On a spray bar, a feed tee in the middle passes water to a nozzle tee on each side. This piece is the line between feed tee and nozzle tee, so a machine has two and we use 24 a year.

Both fittings are push-fit for 10 mm tube, with sockets 16 mm deep. A collet grips the tube and an O-ring seals on its outside. Their mouths face each other on one axis, 75 mm apart.

Each line carries 1.7 litres a minute at up to 4 bar. It lies in the open on a hood, in sun and spray. The bar is put together by hand, and a damaged line should be replaceable on site.

The fittings do the holding and sealing, so all I need is a clean length of 10 mm tube. It is 75 + 2 × 16 = 107 mm long and reaches the bottom of both sockets.

I choose polyethylene (LDPE) with a 7 mm bore. The collet's teeth bite into it, it doesn't corrode, and anyone can cut a new piece with a knife. It must be a UV-stabilised grade, spare lengths too: plain LDPE turns brittle in the sun and would crack on the hood. The 1.5 mm wall sees 0.4 MPa × 7 / (2 × 1.5) = 0.9 MPa from the water, low enough for a soft plastic on a warm roof. In the bore the water runs at 0.75 m/s, so hardly any pressure is lost before the nozzles.

The ends must be cut square and left without scratches, because the O-ring seals on the outer skin close to them.

The model, in CadQuery:

```python
"""Inner spray tube."""

import cadquery as cq

TUBE_D = 10
TUBE_BORE = 7
NOZZLE_XS = [268 * (k - 1.5) for k in range(4)]
TEE_L = 70
FEED_TEE_L = 48
SOCKET = 16

INNER_TUBE_L = NOZZLE_XS[2] - (TEE_L + FEED_TEE_L) / 2 + 2 * SOCKET


def tube(bore, outside, length):
    return cq.Workplane("XY").circle(outside / 2).circle(bore / 2).extrude(length)


def make_inner_spray_tube():
    return tube(TUBE_BORE, TUBE_D, INNER_TUBE_L)


result = make_inner_spray_tube()
```
